- Links the thumb turn in the inner door knob to the lock's coupler in the outer one, through a quarter turn of up to 0.15 N m.
- Datum: the end face of the coupler. Distances run towards the thumb turn.
- Coupler: 11 mm across, with a slit 1.7 mm wide and 5 mm deep behind the datum.
- A sliding plate lies from 0.2 to 2.1 mm; its slot is 5.3 mm wide.
- A square tube with a 5.6 mm bore runs from 2.4 to 37.4 mm.
- The thumb turn's channel is 1.7 mm wide, reaches 2.5 mm to one side of the axis and is open on the other. It starts at 39.6 mm on a 35 mm door and 49.6 mm on a 45 mm door, with a 2 mm flared entry, and is 20.5 mm deep.
- The rod may not fall out while the door is being fitted.
- 200,000 a year; greased, indoors.

Both ends are slits of the same width, so one flat strip does the work: C45 steel 1.52 mm thick, blanked and hardened.

The bar is 4.4 mm wide. Turning, it sweeps 4.7 mm, inside both the 5.3 mm slot and the 5.6 mm tube. At 0.15 N m its shear is about 55 MPa, and it twists about 1.4° over the longest free span, which the fingers won't notice.

The coupler end widens to a paddle 10 mm wide and 5 mm long. It fills the slit's depth and can't enter the tube, so the rod stays put before the inner knob is on.

The bar reaches 59 mm from the datum. That leaves 1.1 mm to the channel's floor on a 35 mm door. On a 45 mm door it still has about 7.4 mm of grip past the flared entry. Its free corners are rounded to help it find the channel.

CAD program (CadQuery, mm):

```python
"""Locking rod."""

import cadquery as cq

LOCK_T = 1.52
ROD_W, ROD_L, PADDLE_W, PADDLE_L = 4.4, 59, 10, 5

paddle = (
    cq.Workplane("XY", origin=(-PADDLE_L, 0, 0))
    .box(PADDLE_L, PADDLE_W, LOCK_T, centered=(False, True, True))
    .edges("|Z")
    .fillet(1)
)

rod = (
    cq.Workplane("XY")
    .box(ROD_L, ROD_W, LOCK_T, centered=(False, True, True))
    .edges("|Z and >X")
    .fillet(1)
)

result = paddle.union(rod)
```
